Spray and flour get into the jet bar of a dough-scoring robot where its two covers meet. Close that seam on the bar's front and back, without holding the covers: they come off downward for cleaning, every day.

Heights go down from the bar's top. A fixed channel forms the sides to 25 mm; the covers continue them, flush, from 25 to 165 mm. At mid-length the covers leave a gap of 1 mm. The side faces are flat apart from the bends, whose outside radius is 7 mm at the top edge and 3.5 mm at the bottom edge. The nearest latches are 270 mm to either side. The part may not stick out below the covers, since the trays pass there.

The part carries no load beyond the hose's jet and a careless hand. It hangs close to food. Each bar needs two, so 1,000 a year.

A flat strip over the joint is enough, as long as it belongs to the channel and not to a cover. It is welded to the channel's side and hangs down outside the covers, which then slide out from behind it.

I use 3 mm stainless 304, laser cut, because it hangs near food and is washed daily. It starts 8 mm below the bar's top, which gives 17 mm of overlap on the channel for the weld. It ends at 165 mm, level with the covers' underside.

The careless hand sets the thickness. With the covers off, 140 mm of the strap hangs free below the channel, and 50 N at its tip makes 7000 N mm: about 117 MPa in the 3 mm sheet, where 304 yields at about 210 MPa. A 1.5 mm sheet would see about 470 MPa and stay bent.

At 40 mm wide it laps each cover by 19.5 mm, so spray has no straight way into the 1 mm gap. The corners have a 3 mm radius, so they don't catch cloths or fingers. The gap in the bar's floor stays open and lets water out.

CAD program (build123d, mm):

```python
"""Seam strap, drawn flat: Y is its height, with the bar's top at Y = -55, and Z points out from the bar's side."""

from build123d import *

UP = (0, 0, 1)


def oblong(centre, long, wide, radius, angle=0):
    with BuildSketch() as shape:
        with Locations(centre):
            RectangleRounded(long, wide, radius, rotation=angle)
    return shape.sketch


BAR_TOP = -55
BAR_LOW = -220


def plate(sketch, thick, *holes):
    """A flat piece with round holes, each (diameter, spots)."""
    with BuildPart() as piece:
        extrude(sketch, thick, dir=UP)
        for d, spots in holes:
            with Locations(*spots):
                Hole(d / 2)
    return piece.part


result = plate(oblong((0, (BAR_TOP + BAR_LOW) / 2 - 4), 40, BAR_TOP - BAR_LOW - 8, 3), 3)  # thick enough that a hand doesn't bend its free end
```
